The battery and fuses of our rover are reached through an opening in its flat deck, and someone in gloves must get at them in the field without dropping a screw. Design the lid, one a year.

The opening is 368 mm across by 156 mm fore and aft, with its centre 160 mm behind the rocker axis on the centre line. A foam strip, 1.5 mm thick, lies round it and should be squeezed to 1 mm. The deck has M4 nuts 7 mm outside the opening's edge: four along the front and four along the rear at x ±60 and ±180, and one at the middle of each end. Our captive knob screws press into 8 mm holes in 2 mm sheet. Heads of deck screws limit the lid to x ±205 and to 63 to 256 mm behind the axis. Rain and dust fall on it; it carries no load.

With no load to carry, a flat sheet will do, and the captive screws want 2 mm. I use 5052, laser cut and powder coated against the weather.

A lap of 16 mm all round gives 400 × 188 mm. That covers the foam strip and puts the screws, 7 mm out from the opening, 9 mm inside the lid's edge, while the rim still clears the heads of the deck screws. The corners have 8 mm radii so they don't catch a glove.

The laser cuts the ten holes to 7.7 mm only, and they are reamed to 8 mm after coating, since a pressed-in ferrule needs a truer hole than a cut edge gives, and one free of powder. The ferrules stand 1 mm through the sheet and land on the deck, which stops the foam's squeeze where it should be. The sheet has no bends, so it lies flat on the strip.

CAD program (build123d, mm):

```python
"""Hatch."""

from functools import cache
from build123d import *

SHEET = 2
HATCH, HATCH_Y, HATCH_LAP, HATCH_EDGE = (368, 156), 160, 16, 7
HATCH_SCREWS = [*((x, HATCH_Y + s * (HATCH[1] / 2 + HATCH_EDGE)) for s in (-1, 1) for x in (-180, -60, 60, 180)), *((s * (HATCH[0] / 2 + HATCH_EDGE), HATCH_Y) for s in (-1, 1))]
FERRULE = {4: 8, 5: 9}


def holes(spots, d):
    """Round holes in the sketch at hand."""
    with Locations(*spots):
        Circle(d / 2, mode=Mode.SUBTRACT)


@cache
def make_hatch():
    with BuildPart() as hatch:
        with BuildSketch():
            with Locations((0, HATCH_Y)):
                RectangleRounded(*(side + 2 * HATCH_LAP for side in HATCH), 8)
            holes(HATCH_SCREWS, FERRULE[4])
        extrude(amount=SHEET)
    return hatch.part


result = make_hatch()
```
